Please design the rear end of a servo motor. z runs rearward from the housing's rear face, y is up.

- Housing: bore 135; M6 tie screws at (±67.5, ±41.5) and (±41.5, ±67.5).
- Water, 6 bar: 8 mm tubes stand out 5 at (±69, ±26) and (±26, ±69). The front end joins the two on each side. Put all eight in series between two rear G1/4 ports.
- Winding head: 91 inside, 116 outside, to z 13.5. Its temperature sensor's two leads run back to the board in a 4 mm sleeve.
- Bearing 6205: 52 x 15, from z 5, sliding, 340 N; a 2.4 wave spring behind it.
- Encoder and board: seat at z 30, six M3 on a 64 circle.
- Cover: 98 bore, seat at z 45, four M4 on a 116 circle, diagonals.
- Power connector: centre z 21.5, seat 79 above the axis, four M4 on a 32 square, leads through its middle.
- One M5 earth terminal, one M8 lifting eye.

Splashed with coolant. 2,000 a year.

Grey iron suits this part: it casts the deep room for the winding in sand, holds taper plugs under pressure, and expands nearly as the bearing does, so the outer ring keeps sliding.

The bearing hub stands inside the winding head, which saves length. The cast room is 123 across at its floor, 3.5 mm clear of the head.

The front joins tubes in pairs, so three slanted drillings at z 35 cross three corners, and the fourth has the ports. With open corner channels like those of a plain cross section, about 1 mm of iron would cover each drilling. Filling the corners leaves 5 mm. Each drilling has a spot face and a thread for an M8 plug.

Each tube socket has a 10.4 gland, which squeezes a 1.5 cord by a fifth. Spigots with O-ring grooves seal the housing and the cover. The earth seat is a boss inside the winding room. A 24 mm hole under the connector takes the leads.

CAD program (CadQuery, mm):

```python
"""Rear shield. Here z counts from the motor's flange face: the housing's rear face, the brief's z 0, is at 217."""

import math
import cadquery as cq

HOUSING_END = 217
SHIELD_END = 262
CROWN = 77.5  # axis to the middle of a side
SAG = 2.5  # a side falls by this toward its edges
ARM = 49  # half the width of a side
EDGE_R = 1.5
RECESS_HALF = 28
RECESS_FLOOR = 75.8
SAND_DRAFT = 1.2
LEAD_IN = 0.5
SIDES = (0, 90, 180, 270)
DIAGONALS = (45, 135, 225, 315)
SPIGOT_L = 5
SPIGOT_PLAY = 0.04
GROOVE_W = 2
GROOVE_DEPTH = 1.15
STATOR_SPIGOT_BORE = 130
M6_CLEAR = 6.6
COVER_THREAD = 9.5
POST_THREAD = 7
EARTH_THREAD = 8.5
CONNECTOR_THREAD = 8
REAR_BEARING = (25, 52, 15)  # 6205
REAR_BEARING_AT = 222
WAVE_SPRING = (43.5, 51.6, 2.4)  # as fitted; it stands 3.9 free
SPRING_AT = REAR_BEARING_AT + REAR_BEARING[2]
SPRING_SEAT = SPRING_AT + WAVE_SPRING[2]
EYE_SPOT_D = 21
EYE_HOLE_DEPTH = 14
TUBE_AT = (69, 26)
TUBE_D = 8
TUBE_WALL = 0.5
TUBE_SOCKET_D, TUBE_SOCKET_DEPTH = 8.2, 6
TUBE_GLAND_D, TUBE_GLAND_DEPTH = 10.4, 2
PASSAGE_D = TUBE_D - 2 * TUBE_WALL
LINK_PLUG_D = 8
PLUG_PITCH = 1
PLUG_THREAD = 15
PLUG_SPOT_D = 12
CROSSING_PAST = 2  # a slanted drilling's full bore stops this far short of the far passage's axis; its cone goes on
LINK_AT = 252
LINK_PLUG_SEAT = 9  # from the passage's axis
PORT_D = 13.157
PORT_DEPTH = 12
PORTS = ((-TUBE_AT[0], -TUBE_AT[1]), (-TUBE_AT[1], -TUBE_AT[0]))
TIE_AT = (67.5, 41.5)
TIE_SEAT = 255.5
TIE_CBORE = 10.5
CHANNEL_FILL = 9.5
BOSS_R = 13
PAD_TOP, PAD_HALF, PAD_FLANK = 79, 29, 5
REAR_EYE_AT, REAR_EYE_SEAT = 228.5, 87.5
EYE_BOSS_R, EYE_BOSS_PROUD = 12, 2
LEAD_HOLE_D = 24
LEAD_HOLE_FLOOR = 54
HEAD_ROOM_D, HEAD_ROOM_END = 123, 243
HEAD_ROOM_BORED = 222
REAR_HUB_D = 68
EARTH_AT, EARTH_SEAT = (-42, 24), 242
SENSOR_HOLE_AT, SENSOR_HOLE_D = (43, 0), 4
ENCODER_ROOM_D, ENCODER_FLOOR = 74, 247
COUPLING_RELIEF_D, COUPLING_RELIEF = 54, 1.5
REAR_OPENING_D = 43
COVER_SPIGOT_D = 98
COVER_PCD = 116
STATOR_D = 135
POST_PCD = 64
COUPLING_POSTS, BOARD_POSTS = (30, 150, 270), (90, 210, 330)
CONNECTOR_AT = 238.5
BASE_SCREWS = 32


def polar(radius, angle):
    return radius * math.cos(math.radians(angle)), radius * math.sin(math.radians(angle))


def turned(point, angle):
    c, s = polar(1, angle)
    return point[0] * c - point[1] * s, point[0] * s + point[1] * c


def on_circle(diameter, angles):
    return [polar(diameter / 2, a) for a in angles]


def eightfold(point):
    """A pair of places on each of the four sides."""
    return [turned((point[0], way * point[1]), a) for a in SIDES for way in (1, -1)]


def slope(degrees):
    return math.tan(math.radians(degrees))


def lathed(points):
    """The solid that an outline of (radius, z) gives about z."""
    return cq.Workplane("XZ").polyline(points).close().revolve(360, (0, 0, 0), (0, 1, 0))


def drill(places, diameter, depth, point=False):
    """Holes that run from each place against its z; with point they end in a drill's cone."""
    r = diameter / 2
    tool = lathed([(0, 0), (r, 0), (r, -depth), (0, -depth - point * r / slope(59))]).val()
    return [tool.moved(place) for place in places]


def facing(points, station, way):
    """Places on a face at that station which looks to the rear (1) or to the front (-1)."""
    return [cq.Location((x, y, station), (1, 0, 0), 180 if way < 0 else 0) for x, y in points]


def spigot_outline(diameter, root, way):
    """A spigot's outside from its root to its tip, with the O-ring groove and the lead-in."""
    r = (diameter - SPIGOT_PLAY) / 2
    floor, a = diameter / 2 - GROOVE_DEPTH, (SPIGOT_L - GROOVE_W) / 2
    return [(x, root + way * z) for x, z in [(r, 0), (r, a), (floor, a), (floor, a + GROOVE_W), (r, a + GROOVE_W), (r, SPIGOT_L - LEAD_IN), (r - LEAD_IN, SPIGOT_L)]]


def section(grow):
    """The body's cross: crowned sides, a filled channel in each corner and a recess left and right."""
    crown, arm = CROWN + grow, ARM + grow
    cross = cq.Sketch()
    for a in SIDES:
        cross = cross.arc(*[turned(p, a) for p in ((crown - SAG, -arm), (crown, 0), (crown - SAG, arm))])
        corner = [turned(p, a) for p in ((crown - SAG, arm), (arm + CHANNEL_FILL, arm), (arm, arm + CHANNEL_FILL), (arm, crown - SAG))]
        for p, q in zip(corner, corner[1:]):
            cross = cross.segment(p, q)
    reach = crown - SAG - 1
    channels = cq.selectors.BoxSelector((-reach, -reach, -1), (reach, reach, 1))
    cross = cross.assemble().vertices(channels).fillet(3).reset()
    cross = cross.vertices(-channels).fillet(EDGE_R + 0.5 + grow).reset()
    floor, half = RECESS_FLOOR + grow, RECESS_HALF - grow
    for way in (1, -1):
        recess = [(way * x, way * y) for x, y in ((floor, 1 - half), (floor + 3, -half - 2), (floor + 3, half + 2), (floor, half - 1))]
        cross = cross.polygon(recess + recess[:1], mode="s")
    return cross


COVER_SCREWS = on_circle(COVER_PCD, DIAGONALS)
TUBES = eightfold(TUBE_AT)
TIES = eightfold(TIE_AT)
LINK_PLUGS = [
    cq.Plane((sx * TUBE_AT[0], sy * TUBE_AT[1], LINK_AT), (0, 0, 1), (sx, -sy, 0)).location * cq.Location((0, 0, LINK_PLUG_SEAT))
    for sx, sy in ((-1, 1), (1, 1), (1, -1))
]
LINK_L = LINK_PLUG_SEAT + math.sqrt(2) * (TUBE_AT[0] - TUBE_AT[1]) - CROSSING_PAST  # its cone ends on the far passage's axis
REAR_EYE = cq.Plane((*polar(REAR_EYE_SEAT, 45), REAR_EYE_AT), (0, 0, 1), (1, 1, 0)).location
CONNECTOR = cq.Plane((0, PAD_TOP, CONNECTOR_AT), (0, 0, 1), (0, 1, 0)).location
CONNECTOR_SCREWS = on_circle(BASE_SCREWS * math.sqrt(2), DIAGONALS)


def tube_sockets(station, way, reach):
    """For each water tube: the O-ring's gland, the socket, and the passage behind it."""
    places = facing(TUBES, station, way)
    return drill(places, TUBE_GLAND_D, TUBE_GLAND_DEPTH) + drill(places, TUBE_SOCKET_D, TUBE_SOCKET_DEPTH) + drill(places, PASSAGE_D, reach, point=True)


def plugged_crossings(places, plug, length):
    """A spot face, the plug's thread and the cross drilling behind it."""
    return drill([p * cq.Location((0, 0, 10)) for p in places], PLUG_SPOT_D, 10) + drill(places, plug, PLUG_THREAD) + drill(places, plug - PLUG_PITCH, length, point=True)


def eye_seat(place):
    return drill([place * cq.Location((0, 0, 5))], EYE_SPOT_D, 5) + drill([place], 8, EYE_HOLE_DEPTH)


REAR_PASSAGE_L = LINK_AT - HOUSING_END + PASSAGE_D / 2


def rear_shield_body():
    """The rear shield's outside. The mould parts at the front."""
    length = SHIELD_END - HOUSING_END
    body = cq.Workplane("XY", origin=(0, 0, HOUSING_END)).placeSketch(section(0.3)).extrude(length, taper=SAND_DRAFT)
    # bosses round the water passages, left, right and below
    body = body.pushPoints([(x, y) for x, y in TUBES if y < ARM]).circle(BOSS_R).extrude(length, taper=SAND_DRAFT)
    # connector pad
    foot, half, height = PAD_TOP - 2 * PAD_FLANK, PAD_HALF + 2 * PAD_FLANK + 0.8, 2.5 * PAD_FLANK
    pad = (
        cq.Workplane("XY", origin=(0, 0, HOUSING_END))
        .polyline([(-half, foot), (half, foot), (half - height, foot + height), (height - half, foot + height)])
        .close()
        .extrude(length, taper=SAND_DRAFT)
    )
    # boss of the rear eye
    outline = (
        cq.Workplane("XY")
        .moveTo(0, EYE_BOSS_R)
        .lineTo(-20, EYE_BOSS_R + 0.5)
        .lineTo(-20, -EYE_BOSS_R - 0.5)
        .lineTo(0, -EYE_BOSS_R)
        .threePointArc((EYE_BOSS_R, 0), (0, EYE_BOSS_R))
        .close()
        .val()
    )
    root = outline.offset2D(18 * slope(20), "intersection")[0].moved(cq.Location((0, 0, -18)))
    boss = cq.Solid.makeLoft([outline, root], True)
    boss = boss.moved(REAR_EYE * cq.Location((0, 0, EYE_BOSS_PROUD), (0, 1, 0), SAND_DRAFT))
    # flat top of the pad, and the parting face
    bounds = cq.Workplane("XY", origin=(0, PAD_TOP - 100, HOUSING_END)).box(200, 200, 100, centered=(True, True, False))
    return body.union(pad).union(boss).intersect(bounds)


def head_room(mouth):
    """The cast room for the winding head, round the bearing hub and the earth boss."""
    outer, hub = HEAD_ROOM_D / 2, REAR_HUB_D / 2
    room = lathed([(0, mouth), (outer + (HEAD_ROOM_END - mouth) * slope(2), mouth), (outer, HEAD_ROOM_END), (hub + 1, HEAD_ROOM_END), (hub, REAR_BEARING_AT - 4), (0, REAR_BEARING_AT - 4)])
    earth_boss = cq.Solid.makeCone(5.5, 5.8, HEAD_ROOM_END - EARTH_SEAT + 1, cq.Vector(*EARTH_AT, EARTH_SEAT))
    return room.edges(">Z").fillet(3).cut(cq.Workplane(obj=earth_boss))


def make_rear_shield():
    inner, bearing, room = STATOR_SPIGOT_BORE / 2, REAR_BEARING[1] / 2, ENCODER_ROOM_D / 2
    tip, end, relief = HOUSING_END - SPIGOT_L, SHIELD_END + SPIGOT_L, ENCODER_FLOOR - COUPLING_RELIEF
    shield = (
        rear_shield_body()
        .union(lathed([(0, HOUSING_END), *spigot_outline(STATOR_D, HOUSING_END, -1), (0, tip)]))
        .union(lathed([(0, SHIELD_END), *spigot_outline(COVER_SPIGOT_D, SHIELD_END, 1), (0, end)]))
        .cut(head_room(tip))
    )
    # spigot bore, bearing seat, spring seat and the encoder's room
    shield = shield.cut(lathed([
        (0, tip), (inner, tip), (inner, HEAD_ROOM_BORED), (bearing + LEAD_IN, HEAD_ROOM_BORED), (bearing, REAR_BEARING_AT + LEAD_IN), (bearing, SPRING_SEAT), (REAR_OPENING_D / 2, SPRING_SEAT),
        (REAR_OPENING_D / 2, relief), (COUPLING_RELIEF_D / 2, relief), (COUPLING_RELIEF_D / 2, ENCODER_FLOOR), (room, ENCODER_FLOOR), (room, end), (0, end),
    ]))
    holes = tube_sockets(HOUSING_END, -1, REAR_PASSAGE_L) + plugged_crossings(LINK_PLUGS, LINK_PLUG_D, LINK_L) + drill(facing(PORTS, SHIELD_END, 1), PORT_D, PORT_DEPTH)
    holes += drill(facing(TIES, SHIELD_END, 1), M6_CLEAR, SHIELD_END - HOUSING_END) + drill(facing(TIES, SHIELD_END, 1), TIE_CBORE, SHIELD_END - TIE_SEAT)
    holes += drill(facing(COVER_SCREWS, SHIELD_END, 1), 4, COVER_THREAD) + drill(facing(on_circle(POST_PCD, COUPLING_POSTS + BOARD_POSTS), ENCODER_FLOOR, 1), 3, POST_THREAD)
    holes += drill(facing([SENSOR_HOLE_AT], end, 1), SENSOR_HOLE_D, end - HEAD_ROOM_END + 1) + drill(facing([EARTH_AT], EARTH_SEAT, -1), 5, EARTH_THREAD)
    holes += drill([CONNECTOR], LEAD_HOLE_D, PAD_TOP - LEAD_HOLE_FLOOR) + drill([CONNECTOR * cq.Location((x, y, 0)) for x, y in CONNECTOR_SCREWS], 4, CONNECTOR_THREAD) + eye_seat(REAR_EYE)
    return cq.Workplane(obj=shield.val().cut(*holes).clean())


result = make_rear_shield()
```
